Eight full cans of 370 g are lifted by their tops from a crowded conveyor, and this is the part that touches them, once on each of 1,500 grippers a year. It lies under a flat plate of 310 × 214 mm that has a 4 mm suction port over each can, at x = ±33.1 and ±99.3 and y = ±33.1 from the centre, with up to 85 kPa of vacuum. The cans touch each other and have raised rims 54 mm across outside and 51 mm inside; the group may stand 8 mm out of place, and neighbours that aren't to be lifted stand under the plate too.

The rim is the one clean ring on a can's top, so the pad seals there. Closed-cell EPDM sponge holds vacuum and gives way to the rim. It is one flat sheet, cut on a steel-rule die, with an adhesive back, because it wears and must be changed.

Each can has a 30 mm hole over it. A can 8 mm aside still surrounds the hole: 15 + 8 = 23 mm, inside the rim's 25.5. A larger hole would eat into that margin.

Holding a can still takes 3.6 N. Over the hole's 707 mm² alone that is 5 kPa of the 85 available, and the rest is there for fast moves.

At 12 mm thick, the rims sink in about 4 mm and stay 8 mm from the plate. Neighbouring cans press into plain sponge with no port above, so they dent it and stay behind.

CAD program (CadQuery, mm):

```python
"""Foam pad. Closed-cell EPDM sponge with an adhesive back; a wearing part."""

import cadquery as cq

PAD = (310, 214)
PAD_CORNER = 5
FOAM = 12
CAN_PITCH = 66.2
FOAM_CELL = 30

result = (
    cq.Workplane("XY")
    .box(*PAD, FOAM, centered=(True, True, False))
    .edges("|Z")
    .fillet(PAD_CORNER)
    .faces(">Z")
    .workplane(origin=(0, 0, FOAM))
    .rarray(CAN_PITCH, CAN_PITCH, 4, 2)
    .hole(FOAM_CELL)
)
```
